The ceramic lining and heaters of an 800 °C furnace stand in a round sheet casing. This part is the casing's floor.

Datum: furnace axis.
- Support: two bearers, 20 mm wide, along x = ±150, reaching to y = ±194.
- M6 tie rods at (±150, ±155) hold it down, with nuts on its upper face.
- Casing wall: 400.6 mm outside diameter, joined to the upper face all round. Inside it lies a fibre slab of 398 mm.
- Load: 24 kg by estimate, or 235 N, spread by the slab.
- Cooling air rises between casing and shell. The shell's inner faces are 263.8 mm from the axis; keep 60 mm free at the sides.
- Heat: through 90 mm of fibre about 0.15 × 660 / 0.09 = 1,100 W/m², so perhaps 140 °C, to be tested.
- Yearly quantity: 60.

A plain disc large enough for the tie rods would be 455 mm across and leave only 36 mm for the air at the sides. So the disc is 407 mm, which keeps 60 mm free, and four ears 24 mm wide reach out to the rods. The disc stands 3.2 mm proud of the casing wall, enough of a ledge for the weld. Each ear has a 6.6 mm hole, and its nut stays about 10 mm clear of the wall.

Between the bearers the floor spans 280 mm. The load is 235 N on 0.126 m², or 0.0019 N/mm². Taken as a strip, 1.5 mm sheet then sees 0.0019 × 280² / 8 / (1.5² / 6) = 50 MPa. The wall welded to its rim stiffens it further.

I choose 430 stainless because it stands years of warmth without rust or a coating. The part is flat, so the laser finishes it in one cut.

The part in CadQuery (millimetres):

```python
"""Casing floor."""

from math import atan2, degrees, hypot
import cadquery as cq

BASE_T = 1.5
CLEAR = {3: 3.4, 4: 4.5, 5: 5.5, 6: 6.6}
BEARER_X = 150
CASING_BORE = 399
TIE_Y = 155
EAR_W = 24


def corners(size, at=(0, 0)):
    """The four places of a rectangular hole pattern."""
    return [(at[0] + i * size[0] / 2, at[1] + j * size[1] / 2) for i in (-1, 1) for j in (-1, 1)]


TIES = corners((2 * BEARER_X, 2 * TIE_Y))


def casing_end(thickness):
    """A disc with an ear for each tie rod."""
    end = cq.Workplane("XY").circle(CASING_BORE / 2 + 4).extrude(thickness)
    for x, y in TIES[:2]:
        ears = (
            cq.Workplane("XY")
            .slot2D(2 * hypot(x, y) + EAR_W, EAR_W, degrees(atan2(y, x)))
            .extrude(thickness)
        )
        end = end.union(ears)
    holes = cq.Workplane("XY").pushPoints(TIES).circle(CLEAR[6] / 2).extrude(thickness)
    return end.cut(holes)


floor = casing_end(BASE_T)

result = floor
```
